Our drone's spray tank needs a filler cap that a gloved hand can open many times a day. The neck is 80 mm across, with a square thread of 4 mm pitch: the groove is 2.2 mm wide, 77.4 mm at its root, and begins 13.5 mm below the rim. The mouth is 64 mm, and the tank's deck lies 18 mm below the rim.

A sponge ring, 3 mm thick, seals between rim and cap; squeeze it to 2 mm, which takes about 150 N. The pump draws liquid out, so air must get in through a soft plug on a tether. The plug needs a 5 mm hole, and its tether goes over a 5 mm stud 34 mm away. Nothing crowds the cap from outside. Chemicals and sun, 600 a year.

Polypropylene stands the chemicals, but plain grades turn brittle in the sun, so order a UV-stabilised one. Injection moulding gives roof, skirt and grips in one shot. The square thread is cut on a lathe afterwards. At 600 a year that is cheaper than a mould with an unscrewing core.

The bore is 77.8 mm, so each side of the thread holds 1.1 mm of the 80 mm neck. That is ample for the sponge's 150 N, and leaves play for grit. About three turns take the cap off.

The roof stops 2 mm above the rim when the sponge is squeezed. The skirt reaches 16.5 mm below the roof, which is 14.5 mm below the rim and 3.5 mm clear of the deck, so the deck never stops the cap before it seals.

The roof is 2.5 mm thick. Twenty-four ribs around the skirt serve wet gloves. The vent hole and the tether's stud lie 17 mm to each side of the centre, inside the sealing ring.

The model, in FreeCAD:

```python
"""Tank cap. Its inner roof is at z = 0."""

import math
import FreeCAD as App
import Part
from FreeCAD import Vector

FILL_D = 80
FILL_PITCH = 4
FILL_GROOVE = 2.2
FILL_ROOT_D = 77.4
FILL_THREAD_L = 13.5
TANK_CAP_H = 19
TANK_CAP_WALL = 2.5
CAP_RIBS = 24
GASKET_GAP = 2
VENT_SPAN, VENT_ANGLE, VENT_D = 34, 20, 5
UP = Vector(0, 0, 1)


def sin(degrees):
    return math.sin(math.radians(degrees))


def cos(degrees):
    return math.cos(math.radians(degrees))


def polar(r, angle):
    return r * cos(angle), r * sin(angle)


def square_groove(shape, r0, r1, start, turns, pitch, width):
    """Cuts a right-hand square thread whose groove passes +x with its lower flank at start."""
    corners = [(r0, 0), (r1, 0), (r1, width), (r0, width), (r0, 0)]
    profile = Part.makePolygon([Vector(x, 0, z) for x, z in corners])
    for k in range(math.ceil(turns)):
        helix = Part.makeHelix(pitch, pitch * min(1, turns - k), (r0 + r1) / 2)
        one_turn = Part.Wire(helix.Edges).makePipeShell([profile], True, True)
        shape = shape.cut(one_turn.translated(Vector(0, 0, start + k * pitch)))
    return shape


VENTS = [polar(VENT_SPAN / 2, VENT_ANGLE), polar(-VENT_SPAN / 2, VENT_ANGLE)]
CAP_BORE, CAP_ROOT_D, CAP_RELIEF = FILL_ROOT_D + 0.4, FILL_D + 0.5, (-4.5, -1.2)
CAP_GROOVE_START = FILL_PITCH / 2 - FILL_THREAD_L - GASKET_GAP
TANK_CAP_INSIDE = [(0, 0), (CAP_BORE / 2, 0), (CAP_BORE / 2 + 0.12, CAP_GROOVE_START + 1.2), (CAP_ROOT_D / 2 + 0.05, CAP_GROOVE_START + 1.2), (CAP_ROOT_D / 2 + 0.1, TANK_CAP_WALL - TANK_CAP_H)]
threaded = True

r, low = FILL_D / 2, TANK_CAP_WALL - TANK_CAP_H

# The rounded top corner, tangent to the leaning side and the flat top
top_r, round_r = r + TANK_CAP_WALL - 0.4, 2
lean = math.degrees(math.atan2(0.5, TANK_CAP_H))
centre = Vector(top_r - round_r / math.tan(math.radians((90 + lean) / 2)), 0, TANK_CAP_WALL - round_r)
arc = [centre + Vector(cos(a), 0, sin(a)) * round_r for a in (lean, (lean + 90) / 2, 90)]

points = [(0, TANK_CAP_WALL), *TANK_CAP_INSIDE, (r + TANK_CAP_WALL + 0.1, low)]
sides = Part.makePolygon([arc[2]] + [Vector(x, 0, z) for x, z in points] + [arc[0]])
profile = Part.Wire([Part.Arc(*arc).toShape()] + sides.Edges)
cap = Part.Face(profile).revolve(Vector(0, 0, 0), UP, 360)

rib = Part.makeCone(1.8, 1.3, -low - 1, Vector(top_r, 0, low))
ribs = [rib.rotated(Vector(0, 0, 0), UP, i * 360 / CAP_RIBS) for i in range(CAP_RIBS)]
cap = cap.multiFuse(ribs).removeSplitter()

cap = cap.cut(Part.makeCylinder(VENT_D / 2, TANK_CAP_WALL, Vector(*VENTS[0], 0)))
cap = cap.fuse(Part.makeCylinder(VENT_D / 2, TANK_CAP_WALL + 2, Vector(*VENTS[1], 0))).removeSplitter()
if threaded:
    cap = cap.cut(Part.makeCylinder(CAP_ROOT_D / 2 + 0.05, CAP_RELIEF[1] - CAP_RELIEF[0], Vector(0, 0, CAP_RELIEF[0])))
    cap = square_groove(cap, CAP_BORE / 2 - 0.2, CAP_ROOT_D / 2, CAP_GROOVE_START - FILL_PITCH, 3.2, FILL_PITCH, FILL_GROOVE)

result = cap.removeSplitter()
Part.show(result)
```
